A rib is needed at x = 435 in the right wing of a drone whose wing floods. It ties skins and spars together and carries an elevon's hinge. Axes: y aft, z up.

Neighbours:
- Skins, 0.95 thick. Their outsides lie at z = 35 and -23 at the front spar, 39 and -23.5 at y = -221, 28 and -22 at the rear spar. The leading edge is at y = -339.
- Front spar: 1.5 mm plate at y = -269, swept 15.2°, slotted from below up to z = 8.
- Rear spar: 1 mm plate at y = -111, slotted from z = 7.8 up.
- Both spars have flanges under the skins, which reach 12 mm towards each other and are broken at this rib's web.
- Hinge pin: 2.5 mm, at y = -99, z = 18.5. The elevon turns ±30° about it, and this rib alone locates it along the span.
- A 12 mm conduit passes at y = -133, z = 2.
- A joiner strip, 0.8 thick, is bonded behind the skins' seam at the leading edge. It laps each skin by 12 mm and runs unbroken past the rib's nose.
- Foam stands outboard, from x = 439.

With the servo stalled, this hinge takes up to 110 N fore and aft and about 45 N up or down. Trapped air must pass inboard along the upper skin. 40 a year.

I print the rib in PA12, since web, flanges and hinge lug then come out as one piece without tooling. The web is 1.5 mm with large windows, and keeps a post at y = -205 between two of them. Flanges 10 mm wide and 0.8 thick give the skins their glue area. They point inboard, because the foam would foul them on the other side.

The web's front slot opens upward and interlocks with its spar. At the rear the web needs no slot of its own: below z = 8 it ends at the spar's front face, and above that it passes through the spar's slot to the lug, which is wider than the slot and holds the spar from behind. Behind the rear spar only a neck remains, 14.1 mm high, which carries the lug. The pin sits 3.5 mm above the neck's middle, so 110 N makes about 5 MPa of pull and 8 of bending; 45 N up or down, 12 mm behind the spar, adds 11.

The lug is 4 mm wide, to give the elevon a face on each side to run against. Its eye is reamed to 2.55 for the pin. Two notches, 9 wide and 4.5 deep, let air pass along the top.

CAD program (CadQuery, mm):

```python
"""Right servo rib."""

import math
import cadquery as cq

SIDES = (1, -1)
HALF_SPAN = 750
ROOT_LE, TIP_LE, ROOT_TE, TIP_TE = -486, -233, 4, 14
THICKNESS, CAMBER = 0.172, 0.027  # shares of the chord
REFLEX = {1: (0.007, 0.3), -1: (0.029, 0.2)}  # how far each surface sinks aft, and from where; the section's own moment is +0.01, nose up
TE_HALF, DRAFT = 1.2, 3
SKIN = 0.95
BOND, PLAY = 0.15, 0.2  # glue line, play of slots and sintered fits
NOSE_END, CROWN_START, CROWN_END = 0.22, 0.26, 0.3  # shares of the chord at which the section's curves meet
DECK_Z = 66
JOINER_LAP = 12
JOINER_WALL = 0.8
SPAR_SHARE, REAR_SPAR_Y, SLOT_Z = 0.2, -111, 8
FRONT_WEB, REAR_WEB, RIB, RIB_FLANGE, LAP = 1.5, 1, 1.5, 0.8, 10  # thicknesses; the flat width of every flange
SERVO_RIB = 435
RIB_TAIL, RIB_EDGE, RIB_POST = 16, 9, 8
RIDGE, LIMBER = 0.34, (9, 4.5)  # where the wing is highest; a notch there and one before the spar let air run inboard to the vent: width, depth
RIB_POST_Y = -205
CONDUIT = (12, 0.5)  # diameter, wall
LUG = 4  # width of a hinge lug
HINGE_Y = -99
HINGE_Z = 18.5
EYE_R = 3.6
BEVEL = 36
PIN_BORE = 2.55
POD_AT = (786, -136, 2)
WET_LEAD_Z = -3
POD_LEAD = (POD_AT[1] - WET_LEAD_Z, POD_AT[2])  # y, z


def leading(x):
    return ROOT_LE + (TIP_LE - ROOT_LE) * abs(x) / HALF_SPAN


def trailing(x):
    return ROOT_TE + (TIP_TE - ROOT_TE) * abs(x) / HALF_SPAN


def along(x, share):
    """The y that lies at that share of the chord."""
    return leading(x) + share * (trailing(x) - leading(x))


SPAR_SWEEP = math.atan2(along(HALF_SPAN, SPAR_SHARE) - along(0, SPAR_SHARE), HALF_SPAN)


def wing(x, y, side):
    """Height of the plain wing's upper (1) or lower (-1) surface: a NACA four-digit thickness on a mean line that is arched in front and reflexed behind."""
    chord = trailing(x) - leading(x)
    f = max((y - leading(x)) / chord, 0)
    half = 5 * THICKNESS * (0.2969 * math.sqrt(f) - 0.126 * f - 0.3516 * f**2 + 0.2843 * f**3 - 0.1036 * f**4)
    sink, start = REFLEX[side]
    t = max(f - start, 0) / (1 - start)
    return chord * (4 * CAMBER * f * (1 - f) + side * half - sink * 27 / 4 * t * t * (1 - t)) + side * TE_HALF * f


def surface(x, y, side, inset=0):
    """Height of the skin behind its nose curve; inset measures into the craft."""
    z = wing(x, y, side)
    return z - side * inset * math.hypot(1, wing(x + 1, y, side) - z, wing(x, y + 1, side) - z)


def curve(points):
    return cq.Edge.makeSpline(points, parameters=list(range(len(points))))


def profile(x, side, inset, short=0):
    """One section from the outline to the trailing edge, as four curves: flank, shoulder, deck, tail."""
    skew = math.cos(math.atan2(TIP_LE - ROOT_LE, HALF_SPAN))  # cosine of its angle to the outline's normal
    nose_end, edge, valley, end = along(x, NOSE_END), along(x, CROWN_START), along(x, CROWN_END), trailing(x) - short
    leg = (edge - nose_end) / 2
    slope = math.atan(side * (wing(x, nose_end + 0.5, side) - wing(x, nose_end - 0.5, side)))
    rim, inward, up = cq.Vector(x, leading(x), 0), cq.Vector(0, 1, 0), cq.Vector(0, 0, side)

    def on_skin(y, depth=inset):
        return cq.Vector(x, y, surface(x, y, side, depth))

    def shift(a, b):
        return (inward * (math.sin((a + b) / 2) / skew) - up * math.cos((a + b) / 2)) * (inset / math.cos((a - b) / 2))

    corner = on_skin(edge - leg, 0)
    down = inward * -math.cos(slope) - up * math.sin(slope)
    shoulder = corner + down * leg
    rise, run = abs(shoulder.z), shoulder.y - rim.y
    reach = min(0.62 * run / math.cos(slope), 0.36 * rise / max(math.sin(slope), 0.01))
    lift = (up + inward * math.tan(math.radians(DRAFT))) * (0.42 * rise)
    steep = math.atan2(abs((shoulder + down * reach - lift).z), run - reach * math.cos(slope))
    flank = [
        rim + inward * (inset / skew),
        rim + lift + shift(math.pi / 2, steep),
        shoulder + down * reach + shift(steep, slope),
        shoulder + shift(slope, slope),
    ]
    deck = [on_skin(edge + (valley - edge) * (1 - (1 - k / 10) ** 1.3)) for k in range(11)]
    tail = [on_skin(valley + (end - valley) * k / 24) for k in range(25)]
    return [
        cq.Edge.makeBezier(flank),
        cq.Edge.makeBezier([flank[3], corner + shift(slope, 0), deck[0]]),
        curve(deck),
        curve(tail),
    ]


def airfoil(x, inset):
    upper, lower = (profile(x, side, inset, RIB_TAIL) for side in SIDES)
    end = cq.Edge.makeLine(upper[-1].endPoint(), lower[-1].endPoint())
    return cq.Wire.assembleEdges([*upper, end, *lower[::-1]])


def wing_room(x0, x1, inset):
    """The inside of the plain wing between two stations."""
    return cq.Solid.makeLoft([airfoil(x, inset) for x in (x0, x1)], True)


def lining(x, y, side):
    """Height at which a bonded piece ends under the skin."""
    z = wing(x, y, side)
    steepness = math.hypot(1, wing(x + 1, y, side) - z, wing(x, y + 0.5, side) - wing(x, y - 0.5, side))
    return z - side * (SKIN + BOND) * steepness


def section_plane(x):
    """The craft's y and z lie along its x and y."""
    return cq.Workplane("YZ", origin=(x, 0, 0))


def block(xs, ys, zs):
    size = [abs(v[1] - v[0]) for v in (xs, ys, zs)]
    return cq.Workplane().box(*size).translate(tuple(sum(v) / 2 for v in (xs, ys, zs)))


def between_planes(x, thickness):
    return x - thickness / 2, x + thickness / 2


def joiner_section(x, outer, inner, lap):
    """Across the seam of the skins, between two depths."""
    runs = []
    for inset in (outer, inner):
        for side in SIDES:
            flank = profile(x, side, inset)[0]
            runs.append(flank.trim(0, flank.paramAt(lap / flank.Length())))
    upper, lower, inner_upper, inner_lower = runs
    return cq.Wire.assembleEdges([
        lower,
        upper,
        cq.Edge.makeLine(upper.endPoint(), inner_upper.endPoint()),
        inner_upper,
        inner_lower,
        cq.Edge.makeLine(inner_lower.endPoint(), lower.endPoint()),
    ])


def swept_slot(thickness, plate):
    """How wide a slot in a plate is, that another of that thickness crosses at the spar's sweep."""
    return (thickness + PLAY) / math.cos(SPAR_SWEEP) + plate * math.tan(SPAR_SWEEP)


def lug(x, start, width):
    lean = math.radians(BEVEL)
    outline = [
        (start, SLOT_Z),
        (REAR_SPAR_Y + 3, SLOT_Z),
        (HINGE_Y + EYE_R * math.cos(lean), HINGE_Z - EYE_R * math.sin(lean)),
        (HINGE_Y, HINGE_Z + EYE_R),
        (start, HINGE_Z + EYE_R),
    ]
    eye = section_plane(x).moveTo(HINGE_Y, HINGE_Z).circle(EYE_R).extrude(width / 2, both=True)
    return section_plane(x).polyline(outline).close().extrude(width / 2, both=True).union(eye)


def rib_web(x):
    front, outboard, depth = along(x, SPAR_SHARE), x + RIB / 2, SKIN + BOND + RIB_FLANGE / 2
    through = between_planes(x, 2 * RIB)
    joiner = joiner_section(outboard, 0, SKIN + 2 * BOND + JOINER_WALL, JOINER_LAP + 1)
    web = (
        section_plane(outboard).newObject([airfoil(outboard, depth)]).toPending().extrude(-RIB)
        .cut(section_plane(x).moveTo(*POD_LEAD).circle((CONDUIT[0] + PLAY) / 2).extrude(RIB, both=True))
        .cut(section_plane(outboard).newObject([joiner]).toPending().extrude(-RIB))
        .cut(block(through, between_planes(front, swept_slot(FRONT_WEB, RIB)), (SLOT_Z - PLAY, SLOT_Z - PLAY + 60)))
    )

    # cut away for the elevon, all but the neck of a hinge lug
    web = (
        web.cut(block(through, (REAR_SPAR_Y + REAR_WEB / 2, REAR_SPAR_Y + REAR_WEB / 2 + 200), (-50, 50)))
        .union(lug(x, REAR_SPAR_Y - 1, RIB))
        .cut(block(through, between_planes(REAR_SPAR_Y, REAR_WEB + PLAY), (SLOT_Z - 60, SLOT_Z)))
    )

    bays = [
        (along(x, 0.06), front - 14),
        (front + 10, RIB_POST_Y - RIB_POST / 2),
        (RIB_POST_Y + RIB_POST / 2, POD_LEAD[0] - 12),
    ]
    for a, b in bays:
        corners = [(y, wing(outboard, y, side) - side * RIB_EDGE) for y, side in ((a, -1), (b, -1), (b, 1), (a, 1))]
        web = web.cut(section_plane(outboard).polyline(corners).close().extrude(-RIB).edges("|X").fillet(4))
    return web


def rib(x):
    """A right rib, in its place: a web with a flange under each skin, broken where the spars' flanges pass."""
    front, depths = along(x, SPAR_SHARE), (SKIN + BOND, SKIN + BOND + RIB_FLANGE)
    runs = (along(x, 0.06), front - 12), (front + LAP + 8, REAR_SPAR_Y - LAP - 3)
    width = (x - RIB / 2 - LAP, x + RIB / 2)
    flanges = (
        block(width, runs[0], (-DECK_Z, DECK_Z))
        .union(block(width, runs[1], (-DECK_Z, DECK_Z)))
        .intersect(cq.Workplane(obj=wing_room(x - 2 * LAP, x + 2 * LAP, depths[0])))
        .cut(cq.Workplane(obj=wing_room(x - 2 * LAP, x + 2 * LAP, depths[1])))
    )
    piece = rib_web(x).union(flanges)
    for y in (along(x, RIDGE), front - 7):
        top = lining(x, y, 1)
        piece = piece.cut(block(between_planes(x, 3 * LAP), between_planes(y, LIMBER[0]), (top - LIMBER[1], top + 3)))
    pin = section_plane(x).moveTo(HINGE_Y, HINGE_Z).circle(PIN_BORE / 2).extrude(LUG / 2, both=True)
    return piece.union(lug(x, REAR_SPAR_Y + REAR_WEB / 2 + PLAY, LUG)).cut(pin)


result = rib(SERVO_RIB)
```
